At the foot of a vertical slide, one part closes the profile and steadies the lower end of the ball screw. Measure from the middle of the profile's back.

- The profile is 102 mm wide, with M4 threads in its end at ±45.5 mm, 10 and 42.5 mm out from the back. Heads must not protrude.
- The front cover overlaps this part. Its underside is 66 mm out between ±24 mm, then slopes to 58 mm at ±29.5 mm, where the corner is rounded to 7 mm, and runs level to the cover's edges at ±40.5 mm. M3 screws enter at ±16 mm, 5 mm beyond the profile's end.
- The screw's axis is 50 mm out. Its 6 mm journal runs in a 626 bearing (6 x 19 x 6 mm), reaches 9 mm beyond the profile's end and carries an 8.4 mm circlip below the bearing. The load is radial only, and the journal slides as the screw warms.
- A rubber stop with an M3 stud sits at 12 mm across, 38 mm out.
- 200 a year.

The bearing must sit square to the profile, so I bore its seat in the same plate that closes the end. It is milled from 6061, 10 mm thick.

The thickness splits in two: 6 mm for the bearing, entered from inside, and a 4 mm shoulder below it. The 14 mm hole through the shoulder holds the circlip and the journal's end, so nothing stands out below. The seat is 0.01 mm under 19 mm. That grips the outer ring without pinching the balls and leaves the journal to slide in the inner ring.

The outline keeps to the 102 mm profile, with a crown that fits under the cover at 66 mm. Four M4 heads sink 4.4 mm. The cover's M3 threads run into the middle of the edge. The stop's thread goes right through, 6 mm clear of the bearing seat.

The model, in FreeCAD:

```python
"""Bearing cap. z (UP) runs out from the profile's back, y (BACK) up the slide; the outer face is y = 0 and the profile ends on y = 10."""

import FreeCAD as App
import Part
from FreeCAD import Vector

UP = Vector(0, 0, 1)
BACK = Vector(0, 1, 0)
FRONT = Vector(0, -1, 0)
PITCH = {3: 0.5, 4: 0.7, 5: 0.8, 6: 1, 8: 1.25}  # ISO metric coarse
CLEAR = {3: 3.4, 4: 4.5, 5: 5.5, 6: 6.6, 8: 9}
HEAD_ROOM = {3: 6.5, 4: 7.5, 5: 9.5, 8: 14}
FLUSH = {3: 3.5, 4: 4.4, 5: 5.5}  # depth of a counterbore that hides the head
LEAD_IN, TIGHT = 0.5, 0.01  # a pressed ring's seat is TIGHT under its size (N7); more would pinch the balls
MODULE_W = 102
MODULE_H = 68
SHOULDER_H = 56
HALF = MODULE_W / 2
PORT_X, PORT_H = 45.5, (10, 42.5)
COVER_T = 2
COVER_EDGE = 40.5
COVER_LOW = 58
COVER_SCREW_X = 16
COVER_RIB = (29.5, 24)  # the thick edges begin here, below and above
CAP_T, CAP_R = 10, 4
CAP_H = MODULE_H - COVER_T
SCREW_Z = 50
BEARINGS = {"685": (5, 11, 5), "626": (6, 19, 6), "688": (8, 16, 5), "708": (8, 22, 7)}  # bore, outside, width


def both(half):
    return -half, half


def seats(way, xs, y, zs):
    """A place at every combination of xs and zs, on a face that looks along way."""
    return [(Vector(x, y, z), way) for x in xs for z in zs]


def mirrored(points):
    """A whole outline from its right half."""
    return [*points, *[(-x, z) for x, z in reversed(points)]]


def drilled(places, d, depth):
    return [Part.makeCylinder(d / 2, depth, point, -way) for point, way in places]


def tapped(places, thread, depth, blind=True):
    holes = drilled(places, thread, depth)
    if blind:
        holes += drilled(places, round(thread - PITCH[thread], 1), depth + 2.5 * PITCH[thread])
    return holes


def counterbored(places, thread, sink, depth):
    return drilled(places, CLEAR[thread], depth) + drilled(places, HEAD_ROOM[thread], sink)


def seated(places, d, depth, lead_in=LEAD_IN):
    """A fitting bore with its lead-in."""
    cones = [Part.makeCone(d / 2 + lead_in, d / 2, lead_in, point, -way) for point, way in places]
    return drilled(places, d, depth) + cones


FOOT_BUFFER = seats(BACK, [12], CAP_T, [SCREW_Z - 12])


def cap_plate(t, back, foot, top):
    """A plate from y = 0 to t with the outline of the module. Its crown rises from foot to top."""
    points = [Vector(x, 0, z) for x, z in mirrored([(HALF, back), (HALF, SHOULDER_H), foot, top])]
    plate = Part.Face(Part.makePolygon(points + points[:1])).extrude(BACK * t)

    # only the edges across the plate have their middle at half its thickness
    corners = [e for e in plate.Edges
               if abs(e.CenterOfMass.y - t / 2) < 1e-4 and abs(abs(e.CenterOfMass.x) - HALF) < 1e-4]
    plate = plate.makeFillet(CAP_R, corners)
    crown = [e for e in plate.Edges
             if abs(e.CenterOfMass.y - t / 2) < 1e-4 and abs(e.CenterOfMass.x) < COVER_EDGE]
    return plate.makeFillet(8, crown)


def end_cap():
    plate = cap_plate(CAP_T, 0, (COVER_RIB[0] - 0.4, COVER_LOW - 0.7), (COVER_RIB[1] - 0.8, CAP_H))
    holes = counterbored(seats(FRONT, both(PORT_X), 0, PORT_H), 4, FLUSH[4], CAP_T)
    holes += tapped(seats(UP, both(COVER_SCREW_X), CAP_T / 2, [CAP_H]), 3, 7.5)
    return plate.cut(holes)


_, outside, width = BEARINGS["626"]
bearing = seats(BACK, [0], CAP_T, [SCREW_Z])
cap = end_cap()
cap = cap.cut(seated(bearing, outside - TIGHT, width))
cap = cap.cut(drilled(bearing, outside - 5, CAP_T))
cap = cap.cut(tapped(FOOT_BUFFER, 3, CAP_T, blind=False))

result = cap.removeSplitter()
Part.show(result)
```
